Abrasive welding flux travels along a moving boom in two straight lines, one out to the head and one back, and this part is the rigid length of each: 120 a year. Two clamps, each 19 mm wide and 1,930 mm apart between centres, hold it against the boom. A hose of 25 mm bore pushes on at both ends, with a soft cuff 24 mm long and a worm clip that must sit clear of the clamps.

Flux wears hose quickly, so the straight run is steel and only the ends flex. Tube of 25.4 mm outside suits the hose bore with a slight stretch, and a 2 mm wall leaves a 21.4 mm bore and some metal to wear away.

Full of flux, the tube weighs about 0.016 N/mm. Over the 1,930 mm between clamps it sags 1.4 mm, so it needs no support between them.

It is sawn to 2,035 mm from welded or drawn S235 tube, with nothing bent, threaded or welded on. That leaves 35 mm beyond one clamp and 50 mm beyond the other, enough for the 24 mm cuffs. Because it is plain and symmetrical about its axis, a user can turn it to a fresh side when the bore wears, or saw a new one from stock tube.

CAD program (CadQuery, mm):

```python
"""Boom pipe."""

import cadquery as cq

PIPE_D = 25.4
PIPE_WALL = 2
PIPE_X = (-385, 1650)


def make_ring(inside, outside, height):
    """A washer, sleeve, tube or spring envelope."""
    return cq.Workplane("XY").circle(outside / 2).circle(inside / 2).extrude(height)


result = make_ring(PIPE_D - 2 * PIPE_WALL, PIPE_D, PIPE_X[1] - PIPE_X[0])
```
